This piece joins a servo's horn to the open rear end of a robot's hip bracket, so that the servo can swing the whole leg sideways.

Datum is the centre of the horn's face, which looks forward. The horn is 20.5 mm across and has four M2 threads on a 16 mm circle, at top, bottom and both sides, round a centre screw that should stay reachable. The bracket's two cheeks come from the front. Their inner faces are 36.4 mm apart. Each has two 2.2 mm holes, 8 mm ahead of the datum and 15 mm above and below it. Another servo's tail ends 15.5 mm ahead of the datum.

The drive is limited to 2.8 N m, in both directions, with shocks from landings. Ten are needed a year, for dry indoor use.

The torque has to turn a corner, from the horn's face to the two cheeks. A shallow channel does that in one piece: its back lies on the horn and its flanges lie inside the cheeks.

It is folded from 2 mm 5052-H32, which takes the 2 mm inside radius. The back is 37 mm high, with four 2.2 mm holes and a 7 mm eye over the centre screw. At 2.8 N m each horn screw carries 2.8 / (4 × 0.008) = 88 N.

The flanges are tapped M2 at the cheeks' holes, so no nuts are needed inside. The thin cheeks take the torque as forces up and down, 18.2 mm to each side of the axis, so these screws carry 2.8 / (4 × 0.0182) = 38 N each. The channel is 36.3 mm wide, 0.1 mm less than the gap, so it slips in and the screws hardly pull the cheeks inward. Flanges 12 mm deep leave 3.5 mm to the servo's tail.

The part in build123d (millimetres):

```python
"""Hip back."""

import math
from typing import NamedTuple
from build123d import *

SHEET = 2  # brackets; the inside bend radius is one thickness
M2 = 2
M2_CLEAR = 2.2
FORK_PLAY = 0.4  # every bent fork is this much wider inside than the servo that goes into it
HORN_CIRCLE = 16
HORN_HIGH = 5
HORN_EYE = 7  # hole in a bracket over the horn's centre screw
TAIL_HOLE = 36


class Case(NamedTuple):
    """A servo's catalogue sizes, about its output axis z, with its tail toward -y."""
    head: float  # its two ends, from the axis
    tail: float
    body: float  # half width of the body
    half: float  # half width over the flanges
    face: float  # the mounting faces, from the middle plane
    panel: float  # half width of the raised middle of both faces
    crown: float  # top of that panel, from the middle plane
    row: float  # two rows of M2 holes
    holes: tuple
    tail_row: float  # two more in the tail
    high: float = HORN_HIGH  # the horn's face, from the mounting face

    @property
    def horn(self):
        return self.face + self.high

    @property
    def slot(self):
        return self.panel + 0.5

    @property
    def tail_holes(self):
        return [(-self.tail_row, -TAIL_HOLE), (self.tail_row, -TAIL_HOLE)]

    def rows(self, *along):
        return [(x, -self.holes[k]) for k in along for x in (-self.row, self.row)]


LEG = Case(head=12, tail=39, body=13, half=18, face=18, panel=11, crown=20, row=15, holes=(10, 18, 26, 34), tail_row=8.5)  # 51 x 36 x 36
FRAME_HALF = LEG.face + SHEET
CHEEK_HALF = FRAME_HALF + FORK_PLAY / 2  # the bent frames of hip and ankle
SPAN = 2 * (CHEEK_HALF - SHEET) - 0.1  # the channel's width: it nearly fills the gap between the cheeks, so that the screws hardly draw them in
WEB_DEPTH = 12
FLANGE_HOLE = 8  # screws of a channel, from its outer face
HIP_HALF = 19.5


def sin(degrees):
    return math.sin(math.radians(degrees))


def cos(degrees):
    return math.cos(math.radians(degrees))


def wrapped(*circles):
    """The face inside a band laid anticlockwise round circles (x, y, r); r is negative in a hollow, and left out at a sharp corner."""
    circles = [(Vector(c[0], c[1]), c[2] if len(c) > 2 else 0) for c in circles]
    runs = []
    for (a, ra), (b, rb) in zip(circles, circles[1:] + circles[:1]):
        way = (b - a).normalized().rotate(Axis.Z, math.degrees(math.asin((ra - rb) / (b - a).length)))
        out = Vector(way.Y, -way.X)
        runs.append((a + out * ra, b + out * rb, way, rb))
    edges = []
    for (start, end, way, r), following in zip(runs, runs[1:] + runs[:1]):
        if (end - start).length > 1e-6:
            edges.append(Edge.make_line(start, end))
        if r:
            edges.append(Edge.make_tangent_arc(end, way, following[0]))
    return Face(Wire(edges))


def outline(*corners, r=0):
    """The face inside corners (x, y), each rounded by r, or by its own third number."""
    if sum(a[0] * b[1] - a[1] * b[0] for a, b in zip(corners, corners[1:] + corners[:1])) < 0:
        corners = corners[::-1]
    circles = []
    for before, corner, after in zip(corners[-1:] + corners[:-1], corners, corners[1:] + corners[:1]):
        at, radius = Vector(*corner[:2]), corner[2] if len(corner) > 2 else r
        back, on = (Vector(*before[:2]) - at).normalized(), (Vector(*after[:2]) - at).normalized()
        centre = at + (back + on).normalized() * (radius / sin(back.get_angle(on) / 2))
        circles.append((centre.X, centre.Y, math.copysign(radius, on.cross(back).Z)))
    return wrapped(*circles)


def folded(*path, t=SHEET):
    """The section of a bent strip: path runs along one face, and the metal lies to its left."""
    points = [Vector(*p) for p in path]
    ways = [(b - a).normalized() for a, b in zip(points, points[1:])]
    near, far = [], []
    for point, before, after in zip(points, ways[:1] + ways, ways + ways[-1:]):
        turn, across = before.cross(after).Z, Vector(0, 0, 1).cross(before + after) * (t / (1 + before.dot(after)))
        radii = (0, 0) if abs(turn) < 1e-9 else (2 * t, t) if turn > 0 else (t, 2 * t)
        near.append((point.X, point.Y, radii[0]))
        far.append((point.X + across.X, point.Y + across.Y, radii[1]))
    return outline(*near, *reversed(far))


def channel(half, depth, t=SHEET):
    """A U with its outer face on y = 0 and its legs toward +y."""
    return folded((-half, depth), (-half, 0), (half, 0), (half, depth), t=t)


def ring(d, count=4, turn=0, centre=(0, 0)):
    return [(centre[0] + d / 2 * cos(turn + 360 * k / count), centre[1] + d / 2 * sin(turn + 360 * k / count)) for k in range(count)]


half = HIP_HALF - 1
screw = LEG.row
across = 0
turn = 0

with BuildPart() as back:
    extrude(channel(SPAN / 2, WEB_DEPTH), amount=half, both=True)
    fillet(back.edges().filter_by(Axis.X).group_by(Axis.Y)[-1], 2)
    with BuildSketch(Plane.XZ):
        with Locations((across, 0)):
            Circle(HORN_EYE / 2)
        with Locations(*ring(HORN_CIRCLE, turn=turn, centre=(across, 0))):
            Circle(M2_CLEAR / 2)
    extrude(amount=-SHEET, mode=Mode.SUBTRACT)
    with BuildSketch(Plane.YZ):
        with Locations((FLANGE_HOLE, -screw), (FLANGE_HOLE, screw)):
            Circle(M2 / 2)
    extrude(amount=SPAN / 2, both=True, mode=Mode.SUBTRACT)

result = back.part
```
